A rocking latch on a small optical module has to return by itself and stay down at its front; this spring does that. Take x back from the cage's stop and height from the belly face. The spring can be held at x 5.55 to 6.55, in two notches of a 13.15 mm wide body, where a lid and the cover leave a gap from −0.35 to −0.20. It runs forward between two horns 6.6 mm apart, passes over the latch's back (height 0.75 near x −3) and presses in a 6.8 mm wide pocket near x −6.5, whose floor slopes 10° and rises about 1.2 mm on release. The latch's triangular post, 2.65 × 2.6 mm from x 2.5, comes up through its path. About 0.4 N at rest is enough. Quantity: 100,000 a year.

The 0.15 mm gap sets the thickness, and 1.2 mm of travel calls for a long, soft tongue. Stainless spring steel 301, 0.15 mm thick, is formed in a progressive die and tumbled.

The foot is 12.5 mm wide and 0.9 mm long. Its ends lie in the body's notches, so lid and cover trap it without a fastener. The 6.2 mm tongue passes between the horns with 0.2 mm a side, climbs over the latch's back and comes down to a flat toe with rounded corners, which slides on the pocket's floor as the latch rocks.

A hole follows the post's triangle with 0.15 mm of room at each side. It takes metal from the tongue close to its root, so the strips beside it are the most stressed place and need a fatigue test. In the die the root is bent 6° less than it sits, which preloads the toe; the estimate is 0.4 N at rest and 1.0 N at full lift.

The model, in CadQuery:

```python
"""Latch spring, belly up: x = 0 is the cage's stop, and the belly face lies at z = 9.25."""

import cadquery as cq

HEIGHT = 8.55
TOP = 0.7
BELLY = TOP + HEIGHT
POST_X = 2.5
POST_L = 2.6
POST_W = 2.65
POST = [(POST_X, POST_W / 2, 0.2), (POST_X + 0.7, POST_W / 2, 0.5), (POST_X + POST_L, 0.3, 0.2)]  # half of its plan
DECK = 8.1
WALL_X = 5.6
WALL_T = 0.9
WALL_END = WALL_X + WALL_T
COVER_T = 0.2
POST_HOLE = [(x + grow, y + 0.15, r) for (x, y, _), grow, r in zip(POST, (-0.5, 0.05, 0.2), (0.75, 0.6, 0.3))]
LEAF_T, LEAF_R, LEAF_W, LEAF_TIP_R = 0.15, 1, 6.2, 0.4
FOOT_X, FOOT_END, FOOT_W, FOOT_Z = WALL_X, WALL_END, 12.5, BELLY - COVER_T - LEAF_T
LEAF_Z, CREST_Z, TOE_Z = FOOT_Z + LEAF_T / 2, 10.45, 9.62
LEAF_PATH = [(7.3, LEAF_Z), (0.1, LEAF_Z), (-2, CREST_Z), (-3.5, CREST_Z), (-5.8, TOE_Z), (-6.5, TOE_Z)]  # the toe slides on the pocket's floor


def outline(corners):
    """A sketch from corners (u, v, radius)."""
    points = [corner[:2] for corner in corners]
    face = cq.Sketch().polygon(points + points[:1])
    for u, v, radius in corners:
        if radius:
            face = face.reset().vertices(cq.selectors.NearestToPointSelector((u, v, 0))).fillet(radius)
    return face.reset()


def section(path, thickness, radius):
    """The section of a sheet that is bent along a path, with this inside radius."""
    points = [cq.Vector(u, v, 0) for u, v in path]
    headings = [(b - a).normalized() for a, b in zip(points, points[1:])]
    right, left = [], []
    for point, before, after in zip(points, headings[:1] + headings, headings + headings[-1:]):
        miter = (before + after).cross(cq.Vector(0, 0, 1)) * (thickness / 2 / (1 + before.dot(after)))
        turn = before.cross(after).z
        if turn > 0:
            right_r, left_r = radius + thickness, radius
        elif turn < 0:
            right_r, left_r = radius, radius + thickness
        else:
            right_r, left_r = 0, 0
        a, b = point + miter, point - miter
        right.append((a.x, a.y, right_r))
        left.append((b.x, b.y, left_r))
    return outline(right + left[::-1])


def mirrored(half):
    """Corners (u, v, radius) of a whole outline, from those on one side of v = 0."""
    return [(u, -v, radius) for u, v, radius in half] + half[::-1]


def block(x0, x1, width, z0, z1, y=0):
    return cq.Workplane("XY", origin=((x0 + x1) / 2, y, (z0 + z1) / 2)).box(x1 - x0, width, z1 - z0)


leaf = (
    cq.Workplane("XZ", origin=(0, LEAF_W / 2, 0))
    .placeSketch(section(LEAF_PATH, LEAF_T, LEAF_R))
    .extrude(LEAF_W)
    .edges("|Z")
    .edges("<X")
    .fillet(LEAF_TIP_R)
)
leaf = leaf.union(block(FOOT_X, FOOT_END, FOOT_W, FOOT_Z, FOOT_Z + LEAF_T))

post_hole = cq.Workplane("XY", origin=(0, 0, DECK)).placeSketch(outline(mirrored(POST_HOLE))).extrude(2)
leaf = leaf.cut(post_hole)

result = leaf
```
